Technicians who swap a server heatsink need the fitting instructions in front of them: driver size, torque, tightening order and the two positions of the corner locks.

- The only free surface is the top of the fins, 78 mm wide across the air and at least 90 mm long.
- Two rows of fin joints cross it. The clear length between them is 65.2 mm.
- The middle 36 mm of the width is a closed, nickel-plated aluminium surface. To either side there are mostly bare fin edges, with one strip of closed surface, 6.2 mm long, at mid-length.
- Above the fins 5 mm are free.
- Fast air passes below, and the surface may reach 70 °C.
- The text must stay readable and attached for the server's life.
- 20,000 a year.

The instructions want as much area as the fin tops give. The label is 65 mm long, which just fits between the two rows of joints, and 68 mm wide, which stops about 5 mm short of the block's sides.

It is printed white polyester, 0.2 mm thick, with an adhesive rated for 100 °C. Polyester is stiff enough to span the open gaps between the side fins, where there is little to stick to. The closed middle surface does most of the holding.

The corners are rounded to 2 mm, since a sharp corner is the first to lift. The outline is cut on a steel-rule die, a cheap tool for a plain shape. Adhesion in warm, moving air is to be tested.

The model, in FreeCAD:

```python
"""Label."""

import FreeCAD as App
import Part
from FreeCAD import Vector

LABEL_L, LABEL_W, LABEL_T, LABEL_R = 65, 68, 0.2, 2

label = Part.makeBox(LABEL_L, LABEL_W, LABEL_T, Vector(-LABEL_L / 2, -LABEL_W / 2, 0))
corners = [
    e for e in label.Edges
    if abs(e.Vertexes[0].Z - e.Vertexes[1].Z) > LABEL_T / 2
]
result = label.makeFillet(LABEL_R, corners)

Part.show(result)
```
